Eight of these arms per cart, 960 a year, reach sideways from the two main beams of an indoor transport cart's frame and carry its casters and drive units. With the cart's centreline as datum, an arm starts at the beam's outer face at Y 178 and must end short of the deck's skirt, whose inner face is at Y 347 with a 3 mm inside bend under the deck sheet; the beam is a 40 mm square steel tube with a 3 mm wall, and the arm's top and underside must be level with it. The worst arm takes 2.3 kN upward from a caster whose swivel axis is at Y 280 and whose wheel can stand 50 mm off that axis in any direction.

With the wheel swung outward, the load acts 152 mm from the beam: 2.3 kN x 152 mm = 350 N m. With it swung fore or aft, it twists the arm with 115 N m. An open channel or angle is weak in twist, so I use a closed tube.

The beam's own stock, 40 x 40 x 3 in S235, keeps both faces level. Its section modulus of 4.7 cm3 gives about 75 MPa in bending, and the twist adds 115,000 / (2 x 37 x 37 x 3) = 14 MPa of shear in its own load case.

The arm is sawn square to 165 mm and welded to the beam. It ends at Y 343, which leaves 4 mm to the skirt and keeps it out of the bend, whose curve starts at Y 344. It has no holes; the outer end stays open and vents the tube.

CAD program (build123d, mm):

```python
"""Outrigger, drawn along X about its middle; on the cart it lies along Y, with its middle 260.5 from the centreline."""

from functools import cache
from build123d import *

CUT = Mode.SUBTRACT
UNDER = Rot(180, 0, 0)
TUBE, TUBE_WALL, TUBE_R = 40, 3, 5  # EN 10219 square tube
OUTRIGGER_L = 165
RIVET_HOLE = 11  # flush M8 rivet nuts


def half_section(*points):
    """The half section of a turned piece through (diameter, z) points; a third number chamfers that corner."""
    spot, outline = [Vector(p[0] / 2, p[1]) for p in points], []
    for k, p in enumerate(points):
        near = (spot[k - 1], spot[(k + 1) % len(spot)])
        outline += [spot[k] + (q - spot[k]).normalized() * p[2] for q in near] if len(p) > 2 else [spot[k]]
    return Plane.XZ * Face(Wire.make_polygon(outline))


@cache
def hole(d, depth, lead=0):
    """A hole down from z = 0, with a lead-in if one is given."""
    mouth = [(d + 2 * lead, 0), (d, -lead)] if lead else [(d, 0)]
    return Solid.revolve(half_section((0, 0), *mouth, (d, -depth), (0, -depth)), 360, Axis.Z)


def frame_tube(length, width=TUBE, holes=()):
    """A tube along X, with holes for rivet nuts in its underside that also vent it."""
    with BuildPart() as tube:
        with BuildSketch(Plane.YZ):
            RectangleRounded(width, TUBE, TUBE_R)
            RectangleRounded(width - 2 * TUBE_WALL, TUBE - 2 * TUBE_WALL, TUBE_R - TUBE_WALL, mode=CUT)
        extrude(amount=length / 2, both=True)
        for x in holes:
            with Locations(Pos(x, 0, -TUBE / 2) * UNDER):
                add(hole(RIVET_HOLE, TUBE_WALL), mode=CUT)
    return tube.part


@cache
def make_outrigger():
    return frame_tube(OUTRIGGER_L)


result = make_outrigger()
```
